- The middle of a vehicle's steering yoke: it joins the handlebar to the column and carries the display and mirrors.
- Datum: the middle of the handlebar's axis. x runs sideways, v up the yoke.
- Handlebar: 22 mm aluminium tube, in the same plane, with grips at x = ±158.
- The column's aluminium block meets one face. Its footprint is 50 wide and 70 high, centred at v = 50. The column stands at 46° to that face. A 12 mm aluminium flange, 84 wide, also joins the block's foot straight to the handlebar.
- Mirrors: M8 stems at (±108, 174).
- Display housing: 3.5 mm tapping screws at (±83, 44) and (±65, 147). It lies on the other face, 194 wide and from v = 28 to 178. Its back is open, and this part has to close it.
- An 8 mm cable passes at (0, 120), in a grommet for a 28 mm hole, whose own bore is 22 mm.
- A brake cable is tied to the bar at x = ±67 with a tie 4.8 mm wide.
- Load: 47 N m of steering torque.
- Outdoors; 100 a year.

Everything this part joins lies in or against one plane, so it's a flat plate: 4 mm 6061-T6, laser-cut with all its holes, then welded and coated.

Its lower edge stands at v = 11, on the handlebar's surface, and runs from x = -104 to 104. Two notches, 8 mm wide and 4 deep, let the cable ties go round the bar. They leave 192 mm to weld. Even if the whole 47 N m acted in the plate's plane, it would put only about 2 MPa along that edge. But the column stands at 46° to the plate, so about 33 N m of it twists the plate out of its plane. If the plate took that alone, the edge would see 3 × 32,600 / (192 × 4²) = 32 MPa of shear, about half of what welded 6061 yields at. The flange between the block and the bar takes most of it.

The plate closes the back of the display housing, so it has no windows, and its top edge runs straight across at v = 187, 9 mm above the housing. Two triangular windows beside the column's block and a top edge at v = 166 between the ears would save about 54 g. But the windows would open into the housing, and so would a slot about 9 mm high above that edge, and rain would get in to the display's terminals. The housing's rim is bedded on the plate in neutral-cure silicone, because water would creep through a dry joint. Its four screws are set in the same silicone, since their holes lie inside the rim.

The top corners run out into ears for the mirrors, with about 8 mm of metal round each 9 mm hole. The housing's screws have 4 mm holes, and the cable's grommet has its 28 mm. There are no other holes behind the housing. The grommet's 22 mm bore leaves a gap of 7 mm all round the 8 mm cable, which lets rain in. The cable's designer is asked for a membrane grommet instead, for the same 28 mm hole in a 4 mm plate, which closes round the cable.

The model, in OpenSCAD:

```openscad
// Head plate. x and y are the brief's x and v; z = 0 is the face on the display's side, and the handlebar's axis lies at z = 2.

$fn = 96;

HEAD_T = 4;
BAR_D = 22;
MIRROR_AT = [108, 174];
POD_SCREWS = [for (s = [1, -1], p = [[83, 44], [65, 147]]) [s * p[0], p[1]]];
LOOM_HOLE = 120;
GROMMET_HOLE = 28;
BAR_TIE_X = 67;
CLEAR_M8 = 9;
eps = 0.1;

x = MIRROR_AT[0];
v = MIRROR_AT[1];
foot = BAR_D / 2;

function unit(a) = a / norm(a);

// An outline that is symmetric about its y axis, from its right half.
function both_halves(half) = concat(
    half,
    [for (i = [len(half) - 1 : -1 : 0]) [-half[i][0], half[i][1], half[i][2]]]
);

// The arc of radius r that rounds corner p between its neighbours.
function rounded(before, p, after, r) =
    let (
        a = unit(before - p),
        b = unit(after - p),
        half = acos(a * b) / 2,
        centre = p + unit(a + b) * r / sin(half),
        start = p + a * r / tan(half) - centre,
        from = atan2(start[1], start[0]),
        sweep = sign(cross(b, a)) * (180 - 2 * half),
        steps = ceil($fn * abs(sweep) / 360)
    )
    [for (i = [0 : steps]) centre + r * [cos(from + sweep * i / steps), sin(from + sweep * i / steps)]];

// A face from corners [x, y, r]; r rounds the corner, 0 keeps it sharp.
module outline(corners) {
    n = len(corners);
    points = [for (c = corners) [c[0], c[1]]];
    polygon([
        for (k = [0 : n - 1])
            each corners[k][2] > 0
                ? rounded(points[(k + n - 1) % n], points[k], points[(k + 1) % n], corners[k][2])
                : [points[k]]
    ]);
}

// Feature: holes along z.
module holes(points, d) {
    for (p = points)
        translate([p[0], p[1], -eps])
            cylinder(d = d, h = HEAD_T + 2 * eps);
}

notch = [
    [BAR_TIE_X - 4, foot, 0],
    [BAR_TIE_X - 4, foot + 4, 0],
    [BAR_TIE_X + 4, foot + 4, 0],
    [BAR_TIE_X + 4, foot, 0]
];

difference() {
    // It closes the display housing's back, so it has no windows
    linear_extrude(HEAD_T)
        outline(both_halves(concat(notch, [
            [104, foot, 0],
            [100, v - 24, 15],
            [x + 17, v - 4, 9],
            [x + 8, v + 13, 9]
        ])));
    holes([[0, LOOM_HOLE]], GROMMET_HOLE);
    holes([[x, v], [-x, v]], CLEAR_M8);
    holes(POD_SCREWS, 4);
}
```
